- One of two upright side plates that carry a sprayer's pump module and folding boom behind the robot.
- Datum: the lower of two M20 hitch bolts; distances are rearward and up. The second bolt is 240 mm above it.
- Boom pivot: a 25 mm shaft at (840, 370).
- Two 50 mm square cross bars rest on top: at −20 with the underside at 375, and at 870 with it at 460. A third lies between the plates at (115, 180).
- A valve panel stands outside at 895.
- A pump tray, 500 mm long, is centred at 440, top at 113, lips 28 deep.
- A sheet hood is screwed on at 190, 425 and 660, all at 504 high (M6).
- Through each plate run a 19 mm hose at (530, 345) and three leads of 5 to 6 mm between (630, 415) and (650, 449).
- Load per plate: 1.0 kNm at the hitch standing, 2.5 times that on rough ground; 3.4 kN at the pivot.
- Outdoors, in spray; 120 a year.

The plate is a bracket nearly a metre long, loaded in its own plane, so depth does the work and thickness can stay small. On rough ground 2.5 kNm loads the two hitch bolts fore and aft, in opposite directions, with 2.5 / 0.24 = 10.4 kN each. That bears on 20 × 5 mm at 104 MPa. The pivot's 3.4 kN bears at 27 MPa. So 5 mm of S235 is enough.

One laser cut makes the outline, 950 × 558 mm, with a flat ledge for each upper cross bar, so these bars sit at the right height for welding. The lower edge runs 8 mm under the tray's lips.

Three windows with rounded corners take out about 2 kg. The rear one also lets the leads through, and the middle one the hose. Below them at least 200 mm of plate remains, and above them 58 mm. The pivot hole is reamed to 25 mm in line with the other plate's, so the shaft goes straight through. Three 9 mm holes take rivet nuts for the hood.

The part in build123d (millimetres):

```python
"""Rear side. x points forward and y up; the brief's datum, the lower hitch bolt, is at (-1220, 1620)."""

from functools import cache
from build123d import *

CLEAR = {4: 4.5, 5: 5.5, 6: 6.6, 8: 9, 10: 11, 12: 13.5, 14: 15.5, 16: 17.5, 20: 22}
RIVET_D = 9
HITCH_HOLES = [(-1220, 1620), (-1220, 1860)]
LIP = 28
REAR_T = 5
BAR = (50, 50, 3)
LAMP_BAR = (-2090, 2105)
TIE_BAR = (-1200, 2020)
HOOD_Z = 2150
HOOD_SCREW_XS = (-1880, -1645, -1410)
HOOD_SCREW_Z = 2124
PUMP_TRAY_Z = 1733
PANEL_X = LAMP_BAR[0] - BAR[0] / 2
TILT_AT = (-2060, 1990)
PIN_D = 25


def outline(points, r=0, plane=Plane.XY):
    """A face through (x, y) corners, rounded by r or by a corner's own third number."""
    with BuildSketch(plane) as sketch:
        Polygon(*[p[:2] for p in points], align=None)
        for p in points:
            if radius := p[2] if len(p) > 2 else r:
                fillet(sketch.vertices().sort_by_distance((p[0], p[1], 0))[0], radius)
    return sketch.sketch


def discs(d, spots=((0, 0),), plane=Plane.XY):
    with BuildSketch(plane) as sketch:
        with Locations(*spots):
            Circle(d / 2)
    return sketch.sketch


def cut(sketch, depth=3000):
    """Takes the sketch out of the piece, so deep to each side of its plane."""
    extrude(sketch, depth, both=True, mode=Mode.SUBTRACT)


def drill(d, spots=((0, 0),), plane=Plane.XY, depth=3000):
    cut(discs(d, spots, plane), depth)


@cache
def make_rear_side():
    front, rear, top = TIE_BAR[0] + BAR[0] / 2, PANEL_X - 10, HOOD_Z - 7
    tie, lamp, low = TIE_BAR[1] - BAR[1] / 2, LAMP_BAR[1] - BAR[1] / 2, PUMP_TRAY_Z - LIP - 8
    with BuildPart() as p:
        extrude(outline([(front, 1585), (front, tie, 0), (-1314, tie), (-1348, top), (-1940, top), (-1990, lamp), (rear, lamp, 0), (rear, low), (-1400, low), (-1280, 1585)], 10), REAR_T)
        cut(outline([(-1900, 2085), (-1780, 2085), (-1900, 1900)], 15))
        cut(outline([(-1715, 2085), (-1600, 1900), (-1835, 1900)], 15))
        cut(outline([(-1650, 2085), (-1440, 2085), (-1440, 1990), (-1545, 1920)], 15))
        drill(CLEAR[20], HITCH_HOLES)
        drill(PIN_D, [TILT_AT])
        drill(RIVET_D, [(x, HOOD_SCREW_Z) for x in HOOD_SCREW_XS])
    return p.part


result = make_rear_side()
```
